Needed: a mount for the 3 g flight controller of a micro quadcopter, two per board, and for its 1 g radio receiver, one per craft. With 10,000 craft a year that is 30,000.

Positions are from the craft's centre, y towards the tail:
- The controller board is 20.6 mm wide and runs from y = -13 to y = 19, flat above the frame plate.
- A battery strap, 10 mm wide and 1 mm thick, passes between plate and board from y = -4 to y = 6. It must slide freely.
- Solder joints stand under the board from y = 16 on.
- The receiver is 18 x 10.8 mm and hangs under a cover plate.
- The board carries a gyro, which motor vibration disturbs.
- Crash knocks reach about 22 times gravity.
- No room for screws in the board.

Double-sided foam tape holds the board, damps the gyro and spaces it off the plate, all in one piece without screws. Die-cutting it from the roll is quick and needs only a simple cutter.

The thickness is 1.5 mm, so the 1 mm strap has 0.5 mm to slide in. Each pad is 12 x 6 mm. With two of them centred at y = -7.5 and y = 12, the gap between is 13.5 mm, enough for the 10 mm strap, and the rear pad ends 1 mm before the solder joints.

In a knock of 22 times gravity the 3 g board pulls with 0.65 N. Over the two pads' 142 mm² that is under 5 kPa, little for an adhesive foam. The same size fits within the receiver's 18 x 10.8 mm, so one cutter serves all three places. The corners are rounded by 1 mm, since square ones start to peel.

The model, in CadQuery:

```python
"""Foam pad. The origin is the middle of its own underside, not the craft's centre."""

import cadquery as cq

PAD_W = 12
PAD_L = 6
PAD_T = 1.5
PAD_R = 1
width = PAD_W
length = PAD_L
thickness = PAD_T

result = (
    cq.Workplane("XY")
    .box(width, length, thickness, centered=(True, True, False))
    .edges("|Z")
    .fillet(PAD_R)
)
```
